Two jobs for one slim part under each leg of a rail carriage: stop the lower row of balls from dropping out when there is no rail, and carry a rubber bottom seal along the whole underside.

Datum: y from the rail's middle, z from the carriage's underside.
- Balls: 3.969 mm, centred at y 10, z 5.4. The raceway's upper lip is at y 10.3, z 7.45.
- Rail: waist at y 7.1 from z 1.4 to 5.0, then a foot sloping out to y 10, z -0.4. No contact allowed.
- Steel body: 50.5 mm long, with a flat face at z 1.8 from y 9.9 to 16 and a 1 mm radius in the outer corner.
- End caps, 10 mm thick: slots 2.5 mm deep at y 12.45 to 15.05, z 1.3 to 1.8. Below z 1.8 the caps are open out to y 11.5, and the seal needs backing there too.

Make 200,000 a year; grease and coolant mist.

Only about 1 mm is free between ball and rail waist, so the guarding edge must be thin yet stiff over 50 mm. Steel strip of 0.5 mm does that, blanked and bent once into an angle with a 0.5 mm inside radius.

The upright stands from y 7.45 to 7.95 and ends at z 4.8. That leaves 0.35 mm to the waist and 0.15 mm to the ball, and narrows the ball's opening to 3.54 mm, a catch of 0.43 mm.

The foot lies against the body's face and ends at y 15, before the corner radius. It is 49.9 mm long, which leaves 0.3 mm at each end. Tabs 2.5 mm wide with 0.25 mm chamfers fill the slots' height, so the edge can't sink away from the balls. Tails from y 9 to 11.4 run on through both caps and back the seal. Phosphating prepares the steel for rubber.

The part in CadQuery (millimetres):

```python
"""Lower retainer. A steel angle: its upright edge keeps the lower balls in, its tabs sit tight in the caps, and foot and tails carry the bottom seal."""

import cadquery as cq

LENGTH = 50.5
ROOT_R = 1  # radius in the outer corner of the body's face, where the foot must end
REBATE_Y = 16
REBATE_H = 1.8
LEAD_IN = 0.25  # chamfer on the tabs' corners
CAP_T = 10
END_PLAY = 0.3
TAB_L = 2.5
STRIP_T, STRIP_BEND, STRIP_TOP, STRIP_TAB_W = 0.5, 0.5, 4.8, 2.5
STRIP_IN, STRIP_OUT, TAIL_IN, TAIL_OUT = 7.45, REBATE_Y - ROOT_R, 9, 11.4  # the tails back the seal through both caps
KEEP_L, STRIP_Z, STRIP_TAB_Y = LENGTH - 2 * END_PLAY, REBATE_H - STRIP_T, STRIP_OUT - STRIP_TAB_W / 2

angle = (
    cq.Workplane("YZ")
    .polyline([(STRIP_IN, STRIP_Z), (STRIP_OUT, STRIP_Z), (STRIP_OUT, REBATE_H), (STRIP_IN + STRIP_T, REBATE_H),
               (STRIP_IN + STRIP_T, STRIP_TOP), (STRIP_IN, STRIP_TOP)])
    .close()
    .extrude(KEEP_L / 2, both=True)
    .edges(cq.selectors.NearestToPointSelector((0, STRIP_IN, STRIP_Z)))
    .fillet(STRIP_BEND + STRIP_T)
    .edges(cq.selectors.NearestToPointSelector((0, STRIP_IN + STRIP_T, REBATE_H)))
    .fillet(STRIP_BEND)
)

tabs = (
    cq.Workplane("XY", origin=(0, STRIP_TAB_Y, STRIP_Z))
    .box(KEEP_L + 2 * TAB_L, STRIP_TAB_W, STRIP_T, centered=(True, True, False))
    .edges("|Z")
    .chamfer(LEAD_IN)
)

tails = (
    cq.Workplane("XY", origin=(0, (TAIL_IN + TAIL_OUT) / 2, STRIP_Z))
    .box(KEEP_L + 2 * CAP_T, TAIL_OUT - TAIL_IN, STRIP_T, centered=(True, True, False))
)

result = angle.union(tabs).union(tails)
```
